- Holds one of two rear rollers under an upright incubator, which is tipped back on to them to be moved.
- Heights from the floor: base underside 53 mm, axle centre 20 mm.
- Roller: 40 mm diameter, 45.4 mm long, must turn freely.
- Axle: 7.9 mm diameter, lying across the cabinet. Its head bears on one side of the fork, and a clip groove starts 50.3 mm from the head.
- Base: flat 2 mm steel sheet, to which the fork stays attached for good.
- Load: the cabinet of 110 kg with four shelves of 100 N, all on two rollers: (110 x 9.81 + 400) / 2 = 740 N each, upward at the axle.
- Environment: laboratory floor, wet cleaning, small thresholds.
- Quantity: 800 a year.

Each fork takes 740 N from the axle into the base. A U of 2 mm sheet, 430 stainless, does this: each side carries 370 N, and the axle presses on its hole with 370 / (7.9 x 2) = 23 MPa. The steel withstands wet floors and can be welded to the base. Laser cutting and two bends need no press tool at 800 a year.

The U is 50 mm wide outside, which fits between the axle's head and clip with 0.3 mm to spare. Inside it is 46 mm, so the roller has 0.3 mm at each end. The flat top, 40 mm long, gives room for the welds and spreads the load over the base.

The top's underside is 31 mm above the axle, 11 mm clear of the roller. The sides taper to a 12 mm radius round the axle centre. That leaves about 8 mm of metal under the 8.2 mm hole and 8 mm of air above the floor for thresholds, both while the cabinet stands upright and when it is tipped back to be moved. Square lower corners would lie 23.3 mm from the axle centre, beyond the roller's 20 mm. At 15 degrees they would be 20 - (12 cos 15 + 20 sin 15) = 3.2 mm above the floor, and at 28 degrees they would touch it. The taper starts 4 mm below the bends, so the top keeps its full 40 mm. Tumbling removes the burrs.

The model, in build123d:

```python
"""Roller fork. z = 0 is the axle centre, 20 mm above the floor; x runs along the axle."""

from math import radians, tan
from build123d import *

SKIN = 0.8
HEAVY = 2
BASE = 55
ROLLER_D = 40
FORK_W = 50


def push(face, axis, span, mode=Mode.ADD):
    """Extrudes a section along an axis."""
    plane = {"X": Plane.YZ.offset(span[0]), "Y": Plane.XZ.offset(-span[0]), "Z": Plane.XY.offset(span[0])}[axis]
    way = {"X": Axis.X, "Y": Axis.Y, "Z": Axis.Z}[axis].direction
    extrude(plane * face, span[1] - span[0], dir=way, mode=mode)


def slab(axis, span, size, places=((0, 0),), r=0, mode=Mode.ADD):
    """Rounds of one diameter, or rectangles of one size, at each place."""
    with BuildSketch(mode=Mode.PRIVATE) as section:
        with Locations(*places):
            if not isinstance(size, tuple):
                Circle(size / 2)
            elif r:
                RectangleRounded(*size, r)
            else:
                Rectangle(*size)
    push(section.sketch, axis, span, mode)


def cut(axis, span, size, places=((0, 0),), r=0):
    slab(axis, span, size, places, r, Mode.SUBTRACT)


def bent(points, radii):
    """Lines through the points, with an arc at each corner."""
    points = [Vector(p) for p in points]
    edges, at = [], points[0]
    for before, corner, after, r in zip(points, points[1:], points[2:], radii):
        a, b = (corner - before).normalized(), (after - corner).normalized()
        back = r * tan(radians(a.get_angle(b) / 2))
        if (corner - a * back - at).length > 0.001:
            edges.append(Edge.make_line(at, corner - a * back))
        at = corner + b * back
        edges.append(Edge.make_tangent_arc(corner - a * back, a, at))
    return edges + [Edge.make_line(at, points[-1])]


def fold(axis, span, points, t=SKIN, r=0):
    """Sheet with square bends of inside radius r, or else t; the metal lies left of the line through the points."""
    points, r = [Vector(p) for p in points], r or t
    lefts = [Vector(0, 0, 1).cross(b - a).normalized() * t for a, b in zip(points, points[1:])]
    other = [p + a + b for p, a, b in zip(points, [Vector(), *lefts], [*lefts, Vector()])]
    radii = [r + t if a.cross(b).Z > 0 else r for a, b in zip(lefts, lefts[1:])]
    ends = [Edge.make_line(points[k], other[k]) for k in (0, -1)]
    push(Face(Wire(bent(points, radii) + bent(other, [2 * r + t - q for q in radii]) + ends)), axis, span)


x, top, nose = FORK_W / 2, BASE - HEAVY - ROLLER_D / 2, 12
with BuildPart() as fork:
    fold("Y", (-20, 20), [(x, -nose - 1), (x, top), (-x, top), (-x, -nose - 1)], HEAVY)
    with BuildSketch(mode=Mode.PRIVATE) as side:  # tapers to a round, which stays clear of the floor when the cabinet is tipped
        Polygon((-nose, 0), (nose, 0), (28, 50), (-28, 50), align=None)
        Circle(nose)
    push(side.sketch, "X", (-FORK_W, FORK_W), Mode.INTERSECT)
    cut("X", (-x, x), 8.2)

result = fork.part
```
